Closes the rear of a servo motor's housing and carries the rear bearing, the brake and two cable sockets. Datum: shaft axis and the joint face with the housing, z to the rear, y up.
- Housing: bore 101 H7, 5.3 deep; O-ring 97 x 1.5; M4 threads at x ±49.4, y ±27.2.
- Bearing 47 x 14 from z = -9, free to slide; shim and spring behind it end at z = 8 (220 N).
- Winding's board: bore 64, at z = -8.5 to -6.9.
- Shaft: 19.4 through the middle.
- Brake: 85 across, bore 24, seat at z = 12; M4 screws at radius 39, at 90, 210 and 330 degrees; 4 mm dowel at 195 degrees. Torque 24 N m.
- Protective earth: ring terminal under an M4 screw, put in from the front of the web at radius 39, at 150 degrees.
- Cover: face at z = 35, register 101; M4 at x ±28, y ±47.5.
- Sockets: 25.7 square, at y = 54, x ±15.6, z = 14; M3 on a 19.8 square; leads come from the winding.
- Within 110 mm square; IP65; 120 °C.
- 4,000 a year.

Bearing, brake and sockets all hang on one piece with rooms on both sides, so I die-cast it in A380 and turn the seats. A 4 mm web lies between the spring's seat at z = 8 and the brake's at z = 12. Windows between its spokes let the leads through to the sockets.

The bearing's hub is 55 mm outside, so it passes through the board's 64 mm bore and reaches 10 mm forward of the joint face. Its H7 bore lets the outer ring slide under the spring.

Four millimetres is too little thread for the brake's M4 screws. Bosses 6 mm high on the front of the web bring it to 10 mm. A fourth boss like them, at 150 degrees, takes the protective earth's screw. A 23.95 mm pilot centres the brake, and a pin in the dowel hole at 39 mm radius stops it turning.

The front register carries a groove of 98.7 mm diameter, which squeezes the 1.5 mm O-ring into 1.15 mm. The top is milled flat for the sockets, with 16 mm ports. The cored rooms have 1.2 degrees of draft.

The part in build123d (millimetres):

```python
"""Rear shield."""

import functools
from math import cos, radians, sin, sqrt, tan
from build123d import *

FRAME = 108
HALF = FRAME / 2
CORNER_R, CAST_R = 2, 1
STOCK = 0.5  # left on the cast faces that are machined
LEAD = 0.5  # lead-in chamfers
CORE_DRAFT, SKIN_DRAFT = 1.5, 0.6
HOUSING_L, FLAT_HALF, FLAT_FLANK = 117, 31.5, 2
FLUTE, FLUTE_DEPTH = (22.5, 28), 5.4  # core out the edges of the flats
RIB_T = 3
TIE_X = 49.4
TIE_Y = 27.2
REGISTER_D, REGISTER_H, REGISTER_PLAY, MOUTH_DEPTH, MOUTH_LEAD = 101, 5, 0.04, 5.3, (0.45, 1.2)
SEAL_GAP = 1.15
SEAL_WIDTH = 2.1
SEAL_LAND = 1.5
REGISTER_R, SEAL_GROOVE_D = (REGISTER_D - REGISTER_PLAY) / 2, REGISTER_D - 2 * SEAL_GAP
REAR_BEARING = (20, 47, 14, 28.6, 7.9)
REAR_BEARING_Z = 108
REAR_SHIM = (37, 46.8, 0.5)
WAVE_H = 2.5
EAR_T, COVER_Z = 10, 152
SHIELD_L = COVER_Z - HOUSING_L
PAD_HALF, SIDE_HALF, SIDE_FLANK, SCALLOP_R = 32.5, 21, 15, 4
REGISTER_BORE = 95
BRAKE_ROOM_D, ROOM_DRAFT, CEILING_Y, CEILING_HALF = 100, 1.2, 45.8, 8
RELIEF_X, RELIEF_Z, MIDDLE_RELIEF, FLUTE_END_Z = 29.3, 24.3, (2, 27), 24  # core out the edges of the connectors' pad and of the lower flat
REAR_HUB_D, REAR_HUB_H, WEB_T, SHAFT_HOLE = 55, HOUSING_L - REAR_BEARING_Z + 1, 4, 21
WEB_Z = REAR_BEARING_Z + REAR_BEARING[2] + REAR_SHIM[2] + WAVE_H
BOSS_D, BOSS_H, REAR_RIB_H = 9, 6, 4
WEB_R, WINDOW_R, SPOKE_W, TOP_SPOKE_W, LEDGE_Z = 45, 30, 13, 12, 2.5
EARTH_ANGLE = 150
BRAKE_Z = WEB_Z + WEB_T
BRAKE_D = 85
BRAKE_BORE = 24
PILOT_H = 2.5
PILOT_PLAY = 0.05
BRAKE_BOLT_R, MOUNT_START, SPACER_START, SEAT_START = 39, 90, 30, 0
DOWEL_D = 4
DOWEL_START = 15
DOWEL_PLAY = 0.05
COVER_SCREW_X, COVER_SCREW_Y, COVER_SCREW_DEPTH = 28, 47.5, 8.1
CONNECTOR_X, CONNECTOR_Z = 15.6, 131
FOOT_HOLES = 19.8
FOOT_SCREW_DEPTH = 6
PASSAGE_D = 16
PITCH = {3: 0.5, 4: 0.7, 5: 0.8, 8: 1.25}
TAP_DRILL = {3: 2.5, 4: 3.3, 5: 4.2, 8: 6.8}
CLEARANCE = {3: 3.4, 4: 4.5}
DRILL_POINT = 140
UP = (Align.CENTER, Align.CENTER, Align.MIN)
DOWN = (Align.CENTER, Align.CENTER, Align.MAX)


def slope(angle):
    return tan(radians(angle))


def polar(r, angle):
    return r * cos(radians(angle)), r * sin(radians(angle))


def circle_of(r, count, start=0):
    return [polar(r, start + 360 * k / count) for k in range(count)]


def corners(x, y):
    return [(x, y), (-x, y), (-x, -y), (x, -y)]


TIES = corners(TIE_X, TIE_Y)
COVER_SCREWS = corners(COVER_SCREW_X, COVER_SCREW_Y)
FOOT_SCREWS = corners(FOOT_HOLES / 2, FOOT_HOLES / 2)
MOUNTS, SPACERS, SEAT_SCREWS = (circle_of(BRAKE_BOLT_R, 3, start) for start in (MOUNT_START, SPACER_START, SEAT_START))
DOWELS = circle_of(BRAKE_BOLT_R, 2, DOWEL_START)
EARTH = polar(BRAKE_BOLT_R, EARTH_ANGLE)


def section(points, plane=Plane.XZ, rounds=()):
    """A closed outline; rounds lists (index of a corner, radius)."""
    with BuildSketch(plane) as outline:
        with BuildLine():
            Polyline(*points, close=True)
        make_face()
        for index, radius in rounds:
            fillet(outline.vertices().sort_by_distance((*points[index], 0))[0], radius)
    return outline.sketch


def ring_section(bore, outside, height, z=0):
    return section([(bore / 2, z), (outside / 2, z), (outside / 2, z + height), (bore / 2, z + height)])


def drill_depth(size, depth):
    """The full diameter of a tapping hole reaches past its thread."""
    return depth + 1.6 * PITCH[size]


def tapped_hole(size, depth):
    """A blind tapped hole, from z = 0 down."""
    core, deep = TAP_DRILL[size] / 2, drill_depth(size, depth)
    with BuildPart() as hole:
        revolve(section([(0, 0), (size / 2, 0), (size / 2, -depth), (core, -depth), (core, -deep), (0, -deep - core / slope(DRILL_POINT / 2))]), Axis.Z)
    return hole.part


def body_outline(z, side_half, side_flank, top_half, top_flank, inset=0.0, top=None):
    """The round barrel with a flat on each of its four sides. The flanks of the flats lean by the angles given."""
    r = HALF - inset

    def root(half, flank, reach):
        dx, dy = -cos(radians(flank)), sin(radians(flank))
        along = reach * dx + half * dy
        run = -along - sqrt(along ** 2 - reach ** 2 - half ** 2 + r ** 2)
        return reach + run * dx, half + run * dy

    side, crown = side_half - inset, top_half - inset
    high = r if top is None else top
    with BuildSketch(Plane.XY.offset(z)) as outline:
        with BuildLine():
            sx, sy = root(side, side_flank, r)
            ty, tx = root(crown, top_flank, r)
            for way in (1, -1):
                Polyline((way * sx, -sy), (way * r, -side), (way * r, side), (way * sx, sy))
                Polyline((-tx, way * ty), (-crown, high if way > 0 else -r), (crown, high if way > 0 else -r), (tx, way * ty))
            for x, y in corners(1, 1):
                RadiusArc((x * sx, y * sy), (x * tx, y * ty), -r * x * y)
        make_face()
        fillet(outline.vertices(), CORNER_R)
    return outline.sketch


def pad_outline(z, inset=0.0, top=None):
    """What the rear shield and the cover's foot have in common."""
    return body_outline(z, SIDE_HALF, SIDE_FLANK, PAD_HALF, 0, inset, top)


def room_outline(z, d, inset=0.0):
    """The inside of the rear shield: round, with a rib between the connectors for their inner screws."""
    with BuildSketch(Plane.XY.offset(z)) as outline:
        r, ceiling, half = d / 2 - inset, CEILING_Y - inset, CEILING_HALF + inset
        root = sqrt(r ** 2 - half ** 2)
        with BuildLine():
            ThreePointArc((-half, root), (0, -r), (half, root))
            Polyline((half, root), (half, ceiling), (-half, ceiling), (-half, root))
        make_face()
    return outline.sketch


def flutes(start, end, edges):
    """Two grooves in the lower flat, from z = start to z = end; edges: how far their sides lie from the middle."""
    with BuildPart() as grooves:
        with BuildSketch(Plane.XZ.offset(HALF + STOCK)):
            with Locations(*[(way * sum(edges) / 2, (start + end) / 2) for way in (-1, 1)]):
                SlotOverall(end - start, edges[1] - edges[0], rotation=90)
        extrude(amount=-FLUTE_DEPTH - STOCK, taper=2 * CORE_DRAFT)
        fillet(grooves.edges().group_by(Axis.Y)[-1], CAST_R)
    return grooves.part


def web_ribs(count, start, r0, r1, root_z, top_z):
    """Radial ribs with draft."""
    thin = RIB_T / 2 - abs(top_z - root_z) * slope(CORE_DRAFT)
    with BuildPart() as rib:
        extrude(section([(-RIB_T / 2, root_z), (RIB_T / 2, root_z), (thin, top_z), (-thin, top_z)], Plane.YZ.offset(r0)), r1 - r0, dir=(1, 0, 0))
    return [Rot(0, 0, start + 360 * k / count) * rib.part for k in range(count)]


def register_profile():
    """A register from its tip to the joint face at z = 0."""
    return [(REGISTER_R - LEAD, -REGISTER_H), (REGISTER_R, LEAD - REGISTER_H), (REGISTER_R, 0)]


def register_stock():
    """The casting's cone that a register is turned from."""
    root = REGISTER_D / 2 + STOCK
    return section([(0, -STOCK), (root, -STOCK), (root - REGISTER_H * slope(CORE_DRAFT), -REGISTER_H - STOCK), (0, -REGISTER_H - STOCK)])


def seal_groove():
    return ring_section(SEAL_GROOVE_D, FRAME, SEAL_WIDTH, -SEAL_LAND - SEAL_WIDTH)


def mouth_profile(z):
    """The bore that takes a register, from its joint face at z inward, with a shallow lead for the O-ring."""
    r = REGISTER_D / 2
    return [(r + MOUTH_LEAD[0], z), (r, z - MOUTH_LEAD[1]), (r, z - MOUTH_DEPTH)]


SHIELD_WEB, SHIELD_SEAT = WEB_Z - HOUSING_L, BRAKE_Z - HOUSING_L
SHIELD_PORTS = [(way * CONNECTOR_X, CONNECTOR_Z - HOUSING_L) for way in (-1, 1)]
SHIELD_FOOT_SCREWS = [(x + dx, z + dz) for x, z in SHIELD_PORTS for dx, dz in FOOT_SCREWS]
PORT_DEPTH = 12


def web_windows():
    """The openings between the web's spokes. The two upper ones reach further in, one for the power leads and one for the signals."""
    height, draft = SHIELD_SEAT + 2 * STOCK - LEDGE_Z, 2 * CORE_DRAFT
    inset = height * slope(draft)
    with BuildPart() as spokes:
        with Locations((0, 0, LEDGE_Z)):
            Cone(WEB_R, WEB_R - inset, height, align=UP)
            Cylinder(HALF, height, arc_size=90, rotation=(0, 0, 45), align=(Align.MIN, Align.MIN, Align.MIN), mode=Mode.SUBTRACT)
            Cone(WINDOW_R, WINDOW_R - inset, height, align=UP)
        with BuildSketch(Plane.XY.offset(LEDGE_Z)):  # the spoke for the brake's upper screw
            Rectangle(TOP_SPOKE_W, FRAME, align=(Align.CENTER, Align.MIN))
        extrude(amount=height, taper=draft)
        for angle in (45, -45):
            with BuildSketch(Plane.XY.offset(LEDGE_Z)):
                Rectangle(2 * FRAME, SPOKE_W, rotation=angle)
            extrude(amount=height, taper=draft)
    with BuildPart() as windows:
        with Locations((0, 0, LEDGE_Z)):
            Cylinder(HALF, height, align=UP)
        add(spokes.part, mode=Mode.SUBTRACT)
    return windows.part


def rear_hub():
    """The rear bearing's hub, which reaches through the bore of the stator's board."""
    hub, tip = REAR_HUB_D / 2, -REAR_HUB_H - STOCK
    return section([(0, tip), (hub, tip), (hub + (SHIELD_WEB - tip) * slope(CORE_DRAFT), SHIELD_WEB), (0, SHIELD_WEB)])


@functools.cache
def shield_rooms():
    """The cored rooms on the stator's side and on the brake's side of the web."""
    front, rear, floor = -REGISTER_H - STOCK, SHIELD_L + STOCK, SHIELD_SEAT - STOCK
    hub, tip, windows = REAR_HUB_D / 2, -REAR_HUB_H - STOCK, web_windows()
    with BuildPart() as stator_side:
        loft([room_outline(front, REGISTER_BORE), room_outline(SHIELD_WEB, REGISTER_BORE, (SHIELD_WEB - front) * slope(ROOM_DRAFT))], ruled=True)
        revolve(rear_hub(), Axis.Z, mode=Mode.SUBTRACT)
        with Locations(*[(x, y, SHIELD_WEB) for x, y in [*MOUNTS, EARTH]]):
            Cone(BOSS_D / 2, BOSS_D / 2 + BOSS_H * slope(CORE_DRAFT), BOSS_H, align=DOWN, mode=Mode.SUBTRACT)
        fillet([edge for wire in stator_side.faces().sort_by(Axis.Z)[-1].inner_wires() for edge in wire.edges()], CAST_R)
        add(web_ribs(4, 45, hub - 1, HALF, SHIELD_WEB, SHIELD_WEB - REAR_RIB_H), mode=Mode.SUBTRACT)
        add(windows, mode=Mode.SUBTRACT)
        seat = REAR_BEARING[1] / 2 - STOCK
        revolve(section([(0, tip), (seat, tip), (seat - STOCK, SHIELD_WEB - STOCK), (0, SHIELD_WEB - STOCK)]), Axis.Z)
    with BuildPart() as web:
        pad, pilot, face = BRAKE_D / 2, BRAKE_BORE / 2 + STOCK, SHIELD_SEAT + STOCK
        revolve(section([(0, 0), (HALF, 0), (HALF, floor), (pad + STOCK, floor), (pad, face), (pilot + STOCK / 2, face), (pilot, face + PILOT_H), (0, face + PILOT_H)]), Axis.Z)
        add(windows, mode=Mode.SUBTRACT)
    with BuildPart() as brake_side:
        loft([room_outline(LEDGE_Z, BRAKE_ROOM_D, (rear - LEDGE_Z) * slope(ROOM_DRAFT)), room_outline(rear, BRAKE_ROOM_D)], ruled=True)
        add(web.part, mode=Mode.SUBTRACT)
        with Locations((0, 0, rear)):  # the rib ends before the cover's register
            Cone(REGISTER_D / 2 - STOCK, REGISTER_D / 2 - STOCK + MOUTH_DEPTH * slope(CORE_DRAFT), MOUTH_DEPTH, align=DOWN)
    return stator_side.part, brake_side.part


def pad_reliefs(top):
    """Core out the pad beside the two feet and between them, up to y = top."""
    with BuildPart() as reliefs:
        with BuildSketch(Plane.XZ.offset(-CEILING_Y)):
            with Locations(*[(way * (RELIEF_X + EAR_T / 2), 0) for way in (-1, 1)]):
                Rectangle(EAR_T, 2 * RELIEF_Z)
        extrude(amount=CEILING_Y - top, taper=-CORE_DRAFT)
        with BuildSketch(Plane.XZ.offset(FLUTE_DEPTH - HALF)):
            with Locations((0, sum(MIDDLE_RELIEF) / 2)):
                SlotOverall(MIDDLE_RELIEF[1] - MIDDLE_RELIEF[0], RIB_T, rotation=90)
        extrude(amount=-FLUTE_DEPTH - 2 * STOCK, taper=-2 * CORE_DRAFT)
    return reliefs.part


@functools.cache
def shield_blank():
    """The outside of the rear shield as cast."""
    front, rear, lean = -STOCK, SHIELD_L + STOCK, slope(SKIN_DRAFT)
    top = lambda z: HALF + STOCK + (rear - z) * lean
    with BuildPart() as blank:
        loft([pad_outline(z, (z - front) * lean, top(z)) for z in (EAR_T, rear)], ruled=True)
        with Locations(*[(x, y, EAR_T) for x, y in TIES]):
            Cone(SCALLOP_R, SCALLOP_R + rear * lean, rear, align=UP, mode=Mode.SUBTRACT)
        loft([body_outline(z, FLAT_HALF, FLAT_FLANK, PAD_HALF, 0, (z - front) * lean, top(z)) for z in (front, EAR_T)], ruled=True)
        add([flutes(-EAR_T, FLUTE_END_Z, FLUTE), pad_reliefs(HALF + 1)], mode=Mode.SUBTRACT)
        revolve(register_stock(), Axis.Z)
        revolve(rear_hub(), Axis.Z)
    return blank.part


front, seat, pilot = -REAR_HUB_H - 2 * STOCK, REAR_BEARING[1] / 2, (BRAKE_BORE - PILOT_PLAY) / 2
with BuildPart() as shield:
    add(shield_blank())
    for room in shield_rooms():
        add(room, mode=Mode.SUBTRACT)
    # Register, joint face and bearing seat
    revolve(section([(0, front), (0, -REAR_HUB_H), (WINDOW_R, -REAR_HUB_H), (WINDOW_R, -REGISTER_H), *register_profile(), (FRAME, 0), (FRAME, front)]), Axis.Z, mode=Mode.SUBTRACT)
    revolve(seal_groove(), Axis.Z, mode=Mode.SUBTRACT)
    revolve(section([(0, -REAR_HUB_H), (seat + LEAD, -REAR_HUB_H), (seat, LEAD - REAR_HUB_H), (seat, SHIELD_WEB), (SHAFT_HOLE / 2, SHIELD_WEB), (SHAFT_HOLE / 2, SHIELD_L), (0, SHIELD_L)]), Axis.Z, mode=Mode.SUBTRACT)
    # The brake's seat and pilot, and the cover's bore and face
    top = SHIELD_SEAT + PILOT_H
    revolve(section([(0, top), (pilot - LEAD, top), (pilot, top - LEAD), (pilot, SHIELD_SEAT), (BRAKE_D / 2 + 1, SHIELD_SEAT), (BRAKE_D / 2 + 1, SHIELD_L - MOUTH_DEPTH), *mouth_profile(SHIELD_L)[::-1], (FRAME, SHIELD_L), (FRAME, SHIELD_L + 1), (0, SHIELD_L + 1)]), Axis.Z, mode=Mode.SUBTRACT)
    with Locations(*[(x, y, EAR_T) for x, y in TIES]):
        Cylinder(CLEARANCE[4] / 2, EAR_T, align=DOWN, mode=Mode.SUBTRACT)
    with Locations(*[(x, y, SHIELD_SEAT) for x, y in [*MOUNTS, EARTH]]):
        Cylinder(4 / 2, WEB_T + BOSS_H, align=DOWN, mode=Mode.SUBTRACT)
    with Locations((*DOWELS[1], SHIELD_SEAT)):
        Cylinder((DOWEL_D + DOWEL_PLAY) / 2, WEB_T, align=DOWN, mode=Mode.SUBTRACT)
    with Locations(*[(x, y, SHIELD_L) for x, y in COVER_SCREWS]):
        add(tapped_hole(4, COVER_SCREW_DEPTH), mode=Mode.SUBTRACT)
    # Connector pad
    pad = Plane((0, HALF, 0), x_dir=(-1, 0, 0), z_dir=(0, 1, 0))
    with Locations(pad):
        Box(FRAME, FRAME, EAR_T, align=UP, mode=Mode.SUBTRACT)
        with Locations(*SHIELD_PORTS):
            Cylinder(PASSAGE_D / 2, PORT_DEPTH, align=DOWN, mode=Mode.SUBTRACT)
        with Locations(*SHIELD_FOOT_SCREWS):
            add(tapped_hole(3, FOOT_SCREW_DEPTH), mode=Mode.SUBTRACT)

result = shield.part
```
